A track unit of a 1.2 t carrier hangs on two 140 mm square flanges, each bolted through the 4 mm side wall of the body with four M12 bolts at 100 mm centres. Inside the wall, a 12 mm upright rib stands on each flange's centre line. Design the piece that brings the pull of the two bolts on one side of the rib into that rib. When one flange carries the whole machine, each of the two lower bolts pulls outward with about 12.5 kN. Two such pieces serve each flange, and 240 are needed a year.

The bolts sit 50 mm from the rib's centre, so 44 mm from its face. One bolt's 12.5 kN therefore bends whatever lies under its nut with 550 N m. If about 70 mm of width works for each bolt, the bare 4 mm wall would need to stand some 2,900 MPa, so it can't do this alone. A 15 mm plate comes to about 210 MPa, which S355 takes.

I cut it by laser, flat, with nothing to bend or machine. Its straight edge lies 6 mm from the centre line, against the rib, and is welded there over 140 mm. The outer edge follows the flange outside, 70 mm from the centre, with 15 mm corners. Two 13.5 mm holes take the bolts. The outline is the same top and bottom, so one piece turned round fits either side of the rib.

CAD program (build123d, mm):

```python
"""Doubler. Leads the pull of two flange bolts into a rib"""

from build123d import *

SIDES = (-1, 1)  # the two bolts, along y, which runs upright beside the rib
CLEAR = {3: 3.4, 4: 4.5, 5: 5.5, 6: 6.6, 8: 9, 10: 11, 12: 13.5, 14: 15.5}  # clearance holes
FLANGE_W = 140
FLANGE_BOLTS = 100
PLATE_T = 15
RIB_T = 12


def outline(points, r=0):
    """A polygon with round corners; a point's third number is its own radius."""
    with BuildSketch() as shape:
        Polygon(*[p[:2] for p in points], align=None)
        for p in points:
            if radius := (p[2] if len(p) > 2 else r):
                fillet(shape.vertices().sort_by_distance((*p[:2], 0))[0], radius)
    return shape.sketch


def holes(d, *places):
    with Locations(*places):
        Circle(d / 2, mode=Mode.SUBTRACT)


with BuildPart() as doubler:
    with BuildSketch():
        add(outline([(RIB_T / 2, -FLANGE_W / 2), (FLANGE_W / 2, -FLANGE_W / 2, 15), (FLANGE_W / 2, FLANGE_W / 2, 15), (RIB_T / 2, FLANGE_W / 2)]))
        holes(CLEAR[12], *[(FLANGE_BOLTS / 2, s * FLANGE_BOLTS / 2) for s in SIDES])
    extrude(amount=PLATE_T)

result = doubler.part
```
